A 1,000 W servo motor drives a robot's shoulder reducer on the same axis, and this part joins the two inside a 138 mm H7 bore, with their faces 20 mm apart. The motor has a 70 mm pilot 2.5 mm high and four M6 clearance holes on a 90 mm circle; the reducer has a 138 mm flange, a 90 mm spigot 4 mm long and twelve M6 screws on a 125 mm circle that run on through this part into the arm. Up to 395 N m passes from flange to arm, grease must not leave the reducer, and motor, adapter and reducer are to go in as one unit, held by two M3 screws on a 102 mm circle, 1,500 times a year.

Everything here is centred on one axis, so I turn the ring from 6061 and drill it. A 70 mm bore centres the motor and a 90 mm recess, 4.3 mm deep, centres the reducer. The rim is 137.9 mm, which slides into the long bore without jamming. In a recess only as deep as the spigot is long, a spigot slightly over length would hold the flange off the ring, and spoil both the grip and the O-ring's squeeze. So the recess has 0.3 mm to spare; that still leaves 2.8 mm over the drill points of the motor's threads.

The torque passes by friction on both faces. Each M6 must clamp 395 / (12 × 0.0625 × 0.15) = 3.5 kN, well within what it gives.

For the grease, a step 1.6 mm deep at the mouth of the recess squeezes a 2 mm O-ring by a fifth. That seals the reducer's side only: grease can also reach the 70 mm bore, and the ring itself has no seal against the motor. So the motor's flange goes on with liquid gasket all round its pilot, inside the four screws. Grease could still creep along the shaft into the motor, so I ask the motor's designer for a lip seal on the 19 mm shaft, within the pilot. The motor's threads are blind, 9.5 mm deep, because through holes would open into the recess.

Two 3.4 mm holes take the small screws that keep the unit together on its way in.

The model, in CadQuery:

```python
"""J2 adapter."""

import math
import cadquery as cq

LEAD_IN = 0.5
WIDE_SLIP = 0.1
PITCH = 1  # M6
CLEAR = {3: 3.4, 6: 6.6}
ADAPTER_2 = 20
SPIGOT_ROOM = 0.3  # between a reducer's spigot and the floor of its recess, so that the flange seats first
CORD = 2

# The plate between a motor and the reducer on its axis, with a recess for an O-ring
bore = 70 / 2
rim = (138 - WIDE_SLIP) / 2
spigot = 90 / 2
deep = 56 - 52 + SPIGOT_ROOM
mouth = spigot + 1.35 * CORD
ledge = ADAPTER_2 - 0.8 * CORD
floor = ADAPTER_2 - deep

# (radius, z), with a chamfer on each square outside corner
profile = [
    (bore, LEAD_IN),
    (bore + LEAD_IN, 0),
    (rim - LEAD_IN, 0),
    (rim, LEAD_IN),
    (rim, ADAPTER_2 - LEAD_IN),
    (rim - LEAD_IN, ADAPTER_2),
    (mouth + LEAD_IN, ADAPTER_2),
    (mouth, ADAPTER_2 - LEAD_IN),
    (mouth, ledge),
    (spigot + LEAD_IN, ledge),
    (spigot, ledge - LEAD_IN),
    (spigot, floor),
    (bore + LEAD_IN, floor),
    (bore, floor - LEAD_IN),
]
plate = cq.Workplane("XZ").polyline(profile).close().revolve(360, (0, 0, 0), (0, 1, 0))

# bolt holes
case_bolts = (
    cq.Workplane("XY")
    .polarArray(125 / 2, 15, 360, 12)
    .circle(CLEAR[6] / 2)
    .extrude(ADAPTER_2 + 0.5)
)
cartridge_screws = (
    cq.Workplane("XY")
    .pushPoints([(0, 102 / 2), (0, -102 / 2)])
    .circle(CLEAR[3] / 2)
    .extrude(ADAPTER_2 + 0.5)
)

# motor: blind M6 taps from below, each with its core drill
m = 6
tap_depth = 9.5
core = m - PITCH
end = tap_depth + 2.5 * PITCH  # where the core drill's full diameter ends
tap = (
    cq.Workplane("XZ")
    .polyline([
        (0, -1),
        (m / 2, -1),
        (m / 2, tap_depth),
        (core / 2, tap_depth),
        (core / 2, end),
        (0, end + core / 2 * math.tan(math.radians(20))),
    ])
    .close()
    .revolve(360, (0, 0, 0), (0, 1, 0))
)
motor_taps = (
    cq.Workplane("XY")
    .polarArray(90 / 2, 45, 360, 4)
    .eachpoint(lambda loc: tap.val().moved(loc))
)

result = plate.cut(case_bolts).cut(cartridge_screws).cut(motor_taps)
```
